When our gate valve shuts, each of four carriage wheels braces against the rear of the case. The track they roll in is soft 304L and would dent, so each wheel needs a pad to stand on.

Measure from the rear wall's inner face. The track's flange lies from 2.5 to 8.85 mm off the wall, with an 18 mm hole through it; the wheel rolls on the far face. The 2.5 mm gap varies from case to case because the case is welded, and each corner has to be set on its own. The wheel is hardened, 55 mm in diameter and 12.3 mm wide. It presses with 8.3 kN and must roll onto the pad without a bump. The pad must not come loose in vacuum or in a 150 °C bake. Make 200 a year.

Contact pressure settles the material. A 55 mm wheel with 8.3 kN on about 11 mm of width gives some 960 MPa, so the pad is 17-4PH, turned, aged to 42 HRC and ground.

The shank is 18.04 mm for a press fit in the 18 mm hole. It is 6.35 mm long, the thickness of the track's flange, so its end comes flush with the track when the head meets the flange's back. The end has only a 0.3 mm chamfer, which keeps the step small for the wheel.

The head fills the gap to the wall: 22 mm across, made 3.5 mm thick and ground to nominally 2.5 mm. It spreads the load to 8,300 / 380 = 22 MPa on the soft wall. It also works as a shim, since grinding its face to the measured gap sets that corner. A head made at 2.5 mm would be too thin for any case whose gap comes out wider. The 1 mm of stock covers gaps up to 1 mm over nominal and is ground down for the rest.

The part in FreeCAD (millimetres):

```python
"""Wheel pad. Its hard end lies flush in the track and takes the seating load to the rear wall.

The head is the rail's shim: it is ground to suit each case, which sets the gate's squeeze at that corner.

z = 0 is the back of the track's flange, nominally 2.5 off the rear wall; z points away from the wall, to the wheel."""

import FreeCAD as App
import Part
from FreeCAD import Vector

GAP = 112
INNER_Y = GAP / 2
LINK_T = 12.3
LINK_GAP = 1
RAIL_BACK = 6.35
PAD_D = 18
PAD_HEAD_D = 22
PAD_PRESS = 0.04
PAD_STOCK = 1  # on the head's face, to be ground to the measured gap
WHEEL_D = 55
FRAME_T = 25
AXLE_Y = LINK_T / 2 + LINK_GAP + FRAME_T / 2
TRACK_Y = AXLE_Y + WHEEL_D / 2
RAIL_Y = TRACK_Y + RAIL_BACK


def rim(p, d, *heights):
    """The round edges of one diameter at the given heights."""
    return [e for e in p.Edges if isinstance(e.Curve, Part.Circle)
            and abs(2 * e.Curve.Radius - d) < 0.001
            and any(abs(e.Curve.Center.z - z) < 0.001 for z in heights)]


head_t = INNER_Y - RAIL_Y + PAD_STOCK
p = Part.makeCylinder(PAD_HEAD_D / 2, head_t, Vector(0, 0, -head_t))
p = p.fuse(Part.makeCylinder((PAD_D + PAD_PRESS) / 2, RAIL_BACK)).removeSplitter()
p = p.makeChamfer(0.3, rim(p, PAD_D + PAD_PRESS, RAIL_BACK))

result = p
Part.show(result)
```
